Coolant at 0.3 bar has to pass from a fixed hose into a spindle hub that turns at 63 rpm in both directions. The part that does this is fixed to the front cap of the gear case, and distances count forward from the cap's face: three M5 threads, 13 mm deep, on a circle of 120 with one at the top, the hub's neck of 85 mm with four radial holes at 28 mm, and the hub's turning flange at 56 mm. Two lip seals 85 x 105 x 10 are to run on the neck, the hose fitting is G3/8 and looks sideways, away from the operator, coolant that gets past a seal must not reach the gear case's own oil seal just behind the cap's face, and 400 a year are needed.

A fixed ring with an inner groove feeds the hub's holes at any angle of the spindle. As it is round, it is turned from C45, then drilled and blackened.

- **Length:** 54 mm, which leaves 2 mm to the hub's turning flange.
- **Groove:** 100 mm across and 18 wide, centred over the hub's holes. The G3/8 hole, 16.7 mm across, opens wholly into it.
- **Bore:** 86 mm, half a millimetre clear of the neck, so only the seals touch.
- **Seals:** one sits in each end, with the groove between them. The rear seat is 13 mm deep for a 10 mm seal. Any leak collects in the 3 mm left over and runs out through a slot, 8 wide and 2.5 deep, at the bottom of the rear face, before it reaches the oil seal.
- **Screws:** their heads are sunk 13 mm, out of the flange's way. M5 x 50 screws then reach 9 mm into the cap.

The model, in OpenSCAD:

```openscad
// Coolant collar. Stands still round the hub; its groove feeds the hub's drillings between two lip seals.
// z runs back from the collar's front face to the cap's face at z = 54; y points up, and x away from the operator.

$fn = 192;
eps = 0.01;

COLLAR_R = 67;
COLLAR_L = 54;
COLLAR_CIRCLE = 120;
COLLAR_PORT = 26;
HUB_NECK = 85;
PAD_STOCK = 3;
SEAL_W = 10;
COLLAR_SEAL_D = 105;
COLLAR_SCREW_SEAT = 13;
LEAK_SLOT = [8, 2.5];
COLLAR_SEAL_Z = 41;
COLLAR_GROOVE = [50, 18];
CLEAR = 5.5;    // M5
CAP_HEAD = 8.5;
G38 = 16.66;
G38_FACE = 25;
LEAD_IN = [0.7, 1.5];

// The ring with its seal seats and groove, revolved about z.
module ring() {
    neck = (HUB_NECK + 1) / 2;
    seal = COLLAR_SEAL_D / 2;
    r = COLLAR_GROOVE[0];
    width = COLLAR_GROOVE[1];

    rotate_extrude()
        polygon([
            // front seal seat
            [neck, SEAL_W],
            [seal, SEAL_W],
            [seal, LEAD_IN[1]],
            [seal + LEAD_IN[0], 0],
            // outside
            [COLLAR_R - 1, 0],
            [COLLAR_R, 1],
            [COLLAR_R, COLLAR_L - 0.5],
            [COLLAR_R - 0.5, COLLAR_L],
            // rear seal seat
            [seal + LEAD_IN[0], COLLAR_L],
            [seal, COLLAR_L - LEAD_IN[1]],
            [seal, COLLAR_SEAL_Z],
            [neck, COLLAR_SEAL_Z],
            // groove
            [neck, COLLAR_PORT + width / 2],
            [r, COLLAR_PORT + width / 2],
            [r, COLLAR_PORT - width / 2],
            [neck, COLLAR_PORT - width / 2]
        ]);
}

// A hole for a socket cap screw, sunk into the front face.
module counterbored() {
    translate([0, 0, -eps]) {
        cylinder(d = CLEAR, h = COLLAR_L + 2 * eps);
        cylinder(d = CAP_HEAD + 1, h = COLLAR_SCREW_SEAT + eps);
    }
}

difference() {
    ring();

    for (angle = [90, 210, 330])
        rotate([0, 0, angle])
            translate([COLLAR_CIRCLE / 2, 0, 0])
                counterbored();

    translate([COLLAR_R - 2, 0, COLLAR_PORT])
        rotate([0, 90, 0]) {
            translate([0, 0, -20])
                cylinder(d = G38, h = 20 + eps);  // G3/8 port
            cylinder(d = G38_FACE, h = PAD_STOCK);
        }

    // lets a leak out before it reaches the oil seal
    translate([-LEAK_SLOT[0] / 2, -1.5 * COLLAR_R, COLLAR_L - LEAK_SLOT[1]])
        cube([LEAK_SLOT[0], COLLAR_R, LEAK_SLOT[1] + eps]);
}
```
